This piece turns a piston's vertical stroke into the closing and opening of two opposed jaws; 500 a year, greased, with some fines. Datum: centre of the block's underside, jaws open.

Below is the piston's stem, 24.9 mm across, ending at Z 54.3 with a 16 mm locating bore and an M10 thread. It pulls down 16.5 mm with 9.6 kN and pushes up with 10 kN. A 62 mm bore guides the wedge from Z 54.5 down to a floor at Z 35, where a collar 33 mm across stands 2.5 mm high.

Each jaw has a T-slot 24 mm wide and 7 mm thick, behind ledges 8.3 mm thick and 12.7 mm apart. The closing flank passes X ±18.7 at Z 67.2 and leans 23 degrees outward going down. A fixed strip lies above Z 68.8, and a strip screwed to each jaw covers its slot from Z 67.2 up; all three can be unscrewed. Repairers must be able to pull the wedge out upward.

Two hooks must slide under load in both directions, so the wedge is 16MnCr5, turned, milled, case-hardened and ground.

Each hook is 23 mm wide and 15 mm high. At its full thickness of 6.94 mm it has 0.06 mm of play in the slot; lower down, its outer face is trimmed to the foot's round so that it enters the guide bore. The neck is 8.5 mm wide, which leaves 2.1 mm to each ledge, so its 2 mm root radii end inside the gap.

The round foot is 61.96 mm across and runs in the guide bore. At the bottom of the stroke it stands 0.3 mm above the floor, and a 34.5 mm recess goes over the collar.

A 15.97 mm pilot centres the wedge on the stem. The central screw's seat is 4 mm thick and bends about the pilot's root, which therefore has a 1 mm radius. Two M5 threads at Y ±22 take pulling screws.

The model, in FreeCAD:

```python
"""Wedge. Its z = 0 is the foot's underside, which lies at Z 51.8 from the block's underside with the jaws open."""

from math import atan, degrees, radians, sin, tan

import FreeCAD as App
import Part
from FreeCAD import Vector

PLAY = 0.04  # ground sliding fits
LIFT = 16.5
STROKE = 7
WEDGE_ANGLE = degrees(atan(STROKE / LIFT))
WELL_D = 62
COLLAR_D, COLLAR_H = 33, 2.5  # stands on the guide bore's floor, round the stem
LEAD_IN = 0.4
WEDGE_Z, WEDGE_H = 51.8, 15
HOOK_W = 23
HOOK_T = 7
LEDGE_T = 8.3
CORE_GAP = 0.3
HOOK_PLAY = 0.06
NECK_W, NECK_R = 8.5, 2  # the hooks' roots end inside the gap between the jaw's ledges
FLANK_X = 18.7
PILOT_D, PILOT_H, HOOD_D = 16, 5, COLLAR_D + 1.5  # the hood is the recess that goes over the collar
PILOT_ROOT_D, HOOD_R = 16.3, 1  # in the hood the pilot stays as milled; the screw's seat bends about its radius
SEAT_H, SEAT_D, SEAT_HOLE, SEAT_CHAMFER = 6.5, 17, 10.5, 0.5  # the chamfer clears the 11.2 fillet under an ISO 4762 M10 head
ROOT_R, WEDGE_PULL, WEDGE_PULL_Y = 0.5, (5, 7.5, 4.2, 10), 22  # root radius, and the threads to pull it by
PILOT_PLAY = 0.03
STRIP_Z = 67.2
SIDES = (-1, 1)
SEAM_ANGLE = 22.5  # puts the seam of the turned faces in the waste beside a hook
ORIGIN, Y_AXIS, Z_AXIS = Vector(0, 0, 0), Vector(0, 1, 0), Vector(0, 0, 1)
FLANK = App.Placement(Vector(FLANK_X, 0, STRIP_Z), App.Rotation(Y_AXIS, -WEDGE_ANGLE))


def profile(*points):
    """Face in the XY plane, from (x, y) points; a third number rounds that corner."""
    corners = [Vector(p[0], p[1], 0) for p in points]
    bends = []  # the points each corner runs through: one if sharp, three if round
    for i, corner in enumerate(corners):
        if len(points[i]) == 2:
            bends.append([corner])
            continue
        radius = points[i][2]
        back = (corners[i - 1] - corner).normalize()
        ahead = (corners[(i + 1) % len(corners)] - corner).normalize()
        half_angle = back.getAngle(ahead) / 2
        length = radius / tan(half_angle)
        middle = corner + (back + ahead).normalize() * (radius / sin(half_angle) - radius)
        bends.append([corner + back * length, middle, corner + ahead * length])
    edges = []
    for i, bend in enumerate(bends):
        edges.append(Part.LineSegment(bends[i - 1][-1], bend[0]).toShape())
        if len(bend) == 3:
            edges.append(Part.Arc(*bend).toShape())
    return Part.Face(Part.Wire(edges))


def lathe(*points):
    """Solid turned about the Z axis, from the (radius, z) points of its half section."""
    section = profile(*points).rotated(ORIGIN, Vector(1, 0, 0), 90)
    return section.revolve(ORIGIN, Z_AXIS, 360)


foot, pilot, tip = (WELL_D - PLAY) / 2, (PILOT_D - PILOT_PLAY) / 2, COLLAR_H - PILOT_H
core, inner, outer = -LEDGE_T - CORE_GAP, HOOK_PLAY / 2, HOOK_T - HOOK_PLAY / 2

# the turned body, with the screw's seat and hole
wedge = lathe(
    (SEAT_HOLE / 2, tip),
    (pilot - LEAD_IN, tip),
    (pilot, tip + LEAD_IN),
    (pilot, 0),
    (PILOT_ROOT_D / 2, 0),
    (PILOT_ROOT_D / 2, COLLAR_H, HOOD_R),
    (HOOD_D / 2, COLLAR_H, HOOD_R),
    (HOOD_D / 2, 0),
    (foot - LEAD_IN, 0),
    (foot, LEAD_IN),
    (foot, WEDGE_H),
    (SEAT_D / 2, WEDGE_H),
    (SEAT_D / 2, SEAT_H, ROOT_R),
    (SEAT_HOLE / 2 + SEAT_CHAMFER, SEAT_H),
    (SEAT_HOLE / 2, SEAT_H - SEAT_CHAMFER),
).rotated(ORIGIN, Z_AXIS, SEAM_ANGLE)

# what is cut away round each hook, along its flanks
half = [
    (outer, HOOK_W / 2),
    (inner, HOOK_W / 2),
    (inner, NECK_W / 2, NECK_R),
    (core, NECK_W / 2, NECK_R),
    (core, WELL_D),
    (foot, WELL_D),
]
waste = profile(*half, *[(n, -y, *r) for n, y, *r in reversed(half)])
waste = waste.translated(Vector(0, 0, -WELL_D)).extrude(Vector(0, 0, 2 * WELL_D))
for turn in (0, 180):
    place = App.Placement(Vector(0, 0, -WEDGE_Z), App.Rotation(Z_AXIS, turn)) * FLANK
    wedge = wedge.cut(waste.transformed(place.toMatrix()))

# the threads to pull it by, with the drill's 140 degree point
thread_d, thread_depth, drill_d, drill_depth = WEDGE_PULL
pull = lathe(
    (0, 0),
    (thread_d / 2, 0),
    (thread_d / 2, -thread_depth),
    (drill_d / 2, -thread_depth),
    (drill_d / 2, -drill_depth),
    (0, -drill_depth - drill_d / 2 * tan(radians(90 - 140 / 2))),
)
for s in SIDES:
    wedge = wedge.cut(pull.translated(Vector(0, s * WEDGE_PULL_Y, WEDGE_H)))

result = wedge
Part.show(result)
```
